- Task: join a gearhead's front cover to a motor plate in one line, and enclose the gearhead. Six a machine, 30 a year.
- Datum: drive axis; z from the cover's mating face toward the motor; 90 degrees is up.
- Cover: 37 mm spigot reaching z = 6.5; three M3 screws on a 47 mm circle at 90, 210 and 330 degrees.
- Gearhead: 32 mm body, z = 6.5 to 44, held by the cover alone; its tail needs steadying. Its 18 mm clamp hub spans z = 49.5 to 56.5; two screws at z = 53, 5.3 either side of the axis, are tightened from above.
- Motor plate: at z = 59; 25 mm bore, 5 deep, of which the motor uses 2.8; M4 countersunk holes on a 35 mm circle at 30, 150, 210 and 330 degrees.
- Cradle: 42 mm saddle, z = 11 to 55. From below, M3 screws at z = 16 and 50, a 4 mm dowel at 33.
- Load: 105 N across the axis at z = -15.

Cover, gearhead and motor must share one axis, so I turn the housing from 6061 bar. It starts with a round flange, from which three ears are milled for the cover's screws.

Outside it is 42 mm, to suit the saddle. The gearhead's bore is 32.07 mm, which leaves a wall of nearly 5 mm, enough for the M3 threads from the cradle. Three more M3 holes at z = 30 take soft-tipped screws that steady the gearhead's tail. The bore ends 0.5 mm behind the gearhead, so the cover alone locates it lengthwise.

A window 24 x 11 mm in the top opens over the clamp hub's screws. The motor plate's threads at 30 and 150 degrees just clear it; at 45 degrees they would break into it.

At the back a 25 mm pilot, 2 mm long, centres the motor plate and leaves the rest of its bore to the motor. A 20 mm throat lets the shaft through.

The model, in CadQuery:

```python
"""Gear housing."""

import math
import cadquery as cq

LEAD_IN = 0.4  # chamfer on bores, spigots and shaft ends
SLIP, LONG_SLIP = 0.03, 0.07  # clearance of a spigot, and of a long one over 30 mm
PITCH = {2: 0.4, 2.5: 0.45, 3: 0.5, 4: 0.7, 5: 0.8, 6: 1}
TAP_DRILL = {2: 1.6, 2.5: 2.05, 3: 2.5, 4: 3.3, 5: 4.2, 6: 5}
POINT = 0.3  # length of a 118 degree drill's point, in diameters
DOWEL_D = 4
HOUSING_U = 40
PLATE_U = 99
CRADLE_U = 73
SADDLE_SCREWS = [(-17, 0), (17, 0)]
PILOT_D, PILOT_L = 25, 2
HOUSING_SCREW_R, HOUSING_SCREW_ANGLES, HOUSING_TAP = 17.5, (30, 150, 210, 330), 8.5
HOUSING_D, HOUSING_L = 42, PLATE_U - HOUSING_U
EARS, EAR_R, EAR_D, EAR_T, EAR_BLEND = 3, 23.5, 9, 5, 3.5
WINDOW_U, WINDOW_L, WINDOW_W, WINDOW_R = 91, 11, 24, 3.5
STEADY_U, STEADY_SCREWS = 70, 3
COVER_SPIGOT_D, CHAMBER_D, HOUSING_THROAT, HOUSING_BACK, END_PLAY = 37, 28, 20, 1.5, 0.5
GEARHEAD_U = 46.5
GEARHEAD_D = 32
GEARHEAD_L = 37.5


def polar(r, angle):
    return r * math.cos(math.radians(angle)), r * math.sin(math.radians(angle))


def circle_of(r, count, start=0):
    return [polar(r, start + k * 360 / count) for k in range(count)]


def chamfered(*corners):
    """A half section (r, z); a third number chamfers that corner."""
    points = []
    for k, (r, z, *size) in enumerate(corners):
        for other in (corners[k - 1], corners[(k + 1) % len(corners)]) if size else ():
            step = size[0] / math.dist((r, z), other[:2])
            points.append((r + (other[0] - r) * step, z + (other[1] - z) * step))
        points += [] if size else [(r, z)]
    return points


def turned(points):
    return cq.Workplane("XZ").polyline(points).close().revolve(360, (0, 0, 0), (0, 1, 0))


def radial_bore(d, angle, z):
    """A bore from the axis out through the wall."""
    plane = cq.Plane(origin=(0, 0, z), normal=(*polar(1, angle), 0))
    return cq.Workplane(plane).circle(d / 2).extrude(HOUSING_D / 2)


def under_tap(d, depth):
    return depth + 2 * PITCH[d]


def tapped(d, depth):
    """A tapped hole with its drill point, down from the origin."""
    drill, deep = TAP_DRILL[d], under_tap(d, depth)
    return turned([(0, 0), (d / 2, 0), (d / 2, -depth), (drill / 2, -depth),
                   (drill / 2, -deep), (0, -deep - POINT * drill)])


EAR_SCREWS = circle_of(EAR_R, EARS, 90)
HOUSING_SCREWS = [polar(HOUSING_SCREW_R, a) for a in HOUSING_SCREW_ANGLES]
STEADY_ANGLES = [k * 360 / STEADY_SCREWS for k in range(STEADY_SCREWS)]
GEAR_BORE, GEAR_BORE_L = GEARHEAD_D + LONG_SLIP, GEARHEAD_U + GEARHEAD_L + END_PLAY - HOUSING_U
COVER_SEAT_L = GEARHEAD_U + END_PLAY - HOUSING_U
HOUSING = chamfered((COVER_SPIGOT_D / 2, 0, LEAD_IN), (HOUSING_D / 2, 0), (HOUSING_D / 2, HOUSING_L, LEAD_IN), ((PILOT_D - SLIP) / 2, HOUSING_L),
                    ((PILOT_D - SLIP) / 2, HOUSING_L + PILOT_L, LEAD_IN), (HOUSING_THROAT / 2, HOUSING_L + PILOT_L), (HOUSING_THROAT / 2, HOUSING_L - HOUSING_BACK),
                    (CHAMBER_D / 2, HOUSING_L - HOUSING_BACK), (CHAMBER_D / 2, GEAR_BORE_L), (GEAR_BORE / 2, GEAR_BORE_L),
                    (GEAR_BORE / 2, COVER_SEAT_L, LEAD_IN), (COVER_SPIGOT_D / 2, COVER_SEAT_L))
STEADY_HOLES = [(angle + 180, STEADY_U - HOUSING_U) for angle in STEADY_ANGLES]
SADDLE_HOLES = [(270, CRADLE_U + x - HOUSING_U) for x, _ in SADDLE_SCREWS]
SADDLE_DOWEL = (270, CRADLE_U - HOUSING_U)

ears = (
    cq.Workplane("XY")
    .circle(HOUSING_D / 2)
    .extrude(EAR_T)
    .pushPoints(EAR_SCREWS)
    .circle(EAR_D / 2)
    .extrude(EAR_T)
    .edges("|Z")
    .filter(lambda e: abs(math.hypot(e.Center().x, e.Center().y) - HOUSING_D / 2) < 1e-3)
    .fillet(EAR_BLEND)
    .cut(cq.Workplane("XY").circle(HOUSING_D / 2 - 1).extrude(EAR_T))
)

# window over the clamp hub
window = (
    cq.Workplane("XZ", origin=(0, 0, WINDOW_U - HOUSING_U))
    .rect(WINDOW_W, WINDOW_L)
    .extrude(-HOUSING_D)
    .edges("|Y")
    .fillet(WINDOW_R)
)

housing = (
    turned(HOUSING)
    .union(ears)
    .cut(window)
    .cut(cq.Workplane("XY").pushPoints(EAR_SCREWS).circle(3 / 2).extrude(EAR_T))
)
for x, y in HOUSING_SCREWS:
    housing = housing.cut(tapped(4, HOUSING_TAP).translate((x, y, HOUSING_L)))
for angle, z in STEADY_HOLES + SADDLE_HOLES:
    housing = housing.cut(radial_bore(3, angle, z))
housing = housing.cut(radial_bore(DOWEL_D + SLIP, *SADDLE_DOWEL))

result = housing
```
